- Job: carries the left drive wheel of a 45 kg indoor robot and lets it follow the floor.
- Datum: floor, robot's midplane, pivot axis. x is outward, y rearward, z up.
- Pivot: 10 mm pin along x at z 52, in a fixed block that fills x 54.5 to 111.5 with its bushes.
- Motor: 80 mm square, axle at y 162, z 75. Its face is at x 112 and its body lies inboard. Pilot 36 mm; four M5 threads on a 94 mm circle, at 45 degrees.
- Wheel: starts at x 123.
- Spring: 22 mm outside, at x 83, y 90. It pushes down with 150 N from z 70 when 35 mm long. An 8 mm shoulder screw hangs through it, with a 13 mm head whose top is at z 25.
- Travel at the wheel: 10 mm down, where the screw's head must stop the arm, and 8.5 mm up.
- Wheel loads: 112 N up, 80 N sideways, 14 N m motor torque.
- The chassis plate's underside is at z 70, open round motor and wheel.
- 50 a year, for dry indoor use.

The arm must straddle a pivot block, seat a spring and hold a motor flange outboard of both. One bent sheet does all three: a channel whose outer leg runs on to become the motor plate. At 50 a year, laser cutting and two bends need no special tooling.

I use 4 mm S235, zinc plated. The legs stand 58 mm apart, which leaves 0.5 mm at each side of the bushed block. Both 10 mm pivot holes are reamed in line. The floor's top is at z 35, where the spring gives its 150 N.

The shoulder screw passes a 14 x 9 mm slot. It is long fore and aft because the arm tilts about the pivot, and narrow enough for the 13 mm head to catch.

The weakest place is just behind the channel, where the plate stands alone, about 49 mm high. The side load bends it there: 80 x 52 / (49 x 4² / 6) = 32 MPa. Twist adds about 30 MPa of shear, still far below yield. Under the chassis plate the leg tops stay at z 62, 8 mm below it.

The part in CadQuery (millimetres):

```python
"""Left swing arm. x and z are as in the brief, but y = 0 lies 192 mm behind the pivot axis."""

import cadquery as cq

CLEAR = {2: 2.4, 2.5: 2.9, 3: 3.4, 4: 4.5, 5: 5.5, 6: 6.6, 8: 9}
AXLE_Y = -30
WHEEL_D = 150
WHEEL_X = 123
AXLE_Z = WHEEL_D / 2
MOTOR_X = 112
MOTOR_SIDE = 80
MOTOR_PCD = 94
MOTOR_PILOT = 36
SWING_T, SWING_INNER_X, SWING_Y, SWING_Z = 4, 50, (-206, -82), (31, 62)
PIVOT_Y = -192
PIVOT_Z = 52
PIVOT_D = 10
SWING_MID = (SWING_INNER_X + MOTOR_X + SWING_T) / 2
SPRING_Y = -102
GUIDE_SLOT = (14, 9)


def channel():
    """A channel of bent sheet, open at the top. The inside radius is the thickness."""
    t, (front, rear), (low, high) = SWING_T, SWING_Y, SWING_Z
    width = MOTOR_X + t - SWING_INNER_X
    outside = (
        cq.Workplane("XY", origin=(SWING_INNER_X, front, low))
        .box(width, rear - front, high - low, centered=False)
        .edges("|Y and <Z")
        .fillet(2 * t)
    )
    inside = (
        cq.Workplane("XY", origin=(SWING_INNER_X + t, front, low + t))
        .box(width - 2 * t, rear - front, high - low - t, centered=False)
        .edges("|Y and <Z")
        .fillet(t)
    )
    return outside.cut(inside)


def make_left_swing_arm():
    """A channel under the plate, whose outer leg runs on to carry the motor."""
    t, (front, rear), (low, high), half = SWING_T, SWING_Y, SWING_Z, MOTOR_SIDE / 2 + 3
    motor_plate = (
        cq.Workplane("YZ", origin=(MOTOR_X, AXLE_Y, AXLE_Z))
        .rect(2 * half, 2 * half)
        .extrude(t)
        .edges("|X")
        .fillet(6)
    )
    web = (
        cq.Workplane("YZ", origin=(MOTOR_X, 0, 0))
        .polyline([
            (rear - 24, low + 10),
            (AXLE_Y, low + 10),
            (AXLE_Y, AXLE_Z + 25),
            (AXLE_Y - half, AXLE_Z + 25),
            (rear - 24, high),
        ])
        .close()
        .extrude(t)
    )
    guide_slot = (
        cq.Workplane("XY", origin=(SWING_MID, SPRING_Y, low + t / 2))
        .slot2D(*GUIDE_SLOT, angle=90)
        .extrude(t, both=True)
    )
    pivot_hole = cq.Workplane("YZ", origin=(0, PIVOT_Y, PIVOT_Z)).circle(PIVOT_D / 2).extrude(WHEEL_X)
    motor_holes = (
        cq.Workplane("YZ", origin=(0, AXLE_Y, AXLE_Z))
        .circle(MOTOR_PILOT / 2 + 0.15)
        .polarArray(MOTOR_PCD / 2, 45, 360, 4)
        .circle(CLEAR[5] / 2)
        .extrude(WHEEL_X)
    )
    return (
        channel()
        .union(motor_plate.union(web))
        .cut(guide_slot)
        .cut(pivot_hole)
        .cut(motor_holes)
    )


result = make_left_swing_arm()
```
